Inside a hollow wheel spindle, a screw pulls the drive shaft against its shoulder. This part passes the screw's force to a circlip in the spindle's bore.

- Bore: 20 mm. The part must drop in from the wheel side.
- Circlip: DIN 472, 20 × 1 mm. Its ring stands less than 2 mm into the bore, so the part must reach close to the wall.
- Screw: M6 with a 10 mm head, on the axis.
- The shaft's end is 0.5 mm behind the circlip and must stay free of the part.
- Force: 2.5 kN, constant.
- Damp; removed at repairs.
- Yearly need: 200.

The circlip offers only a narrow ledge, so the washer fills the bore almost completely: 19.6 mm in diameter, 0.2 mm clear all round. Its hole of 6.4 mm passes the M6 screw.

Thickness is the real choice. The screw head presses near the middle and the circlip holds near the rim, about 5 mm further out, so the washer bends like a small plate. Across its diameter 2.5 kN × 5.1 mm/π gives about 4 N m. At 3 mm thick that is some 205 MPa. At 2 mm it would be about 460 MPa, and this steel would yield.

A standard large M6 washer is 18 mm across and 1.6 mm thick, too thin for this load, so the part is turned from free-cutting bar. The edges have 0.3 mm chamfers, and zinc plating keeps it from rusting in place.

The model, in CadQuery:

```python
"""Shaft washer."""

import cadquery as cq

EDGE = 0.3
SHAFT_WASHER_D, SHAFT_WASHER_T, SHAFT_WASHER_HOLE = 19.6, 3, 6.4  # on the circlip; its screw (3 N m) draws the shaft to its shoulder

result = (
    cq.Workplane("XY")
    .circle(SHAFT_WASHER_D / 2)
    .circle(SHAFT_WASHER_HOLE / 2)
    .extrude(SHAFT_WASHER_T)
    .edges("%CIRCLE")
    .chamfer(EDGE)
)
```
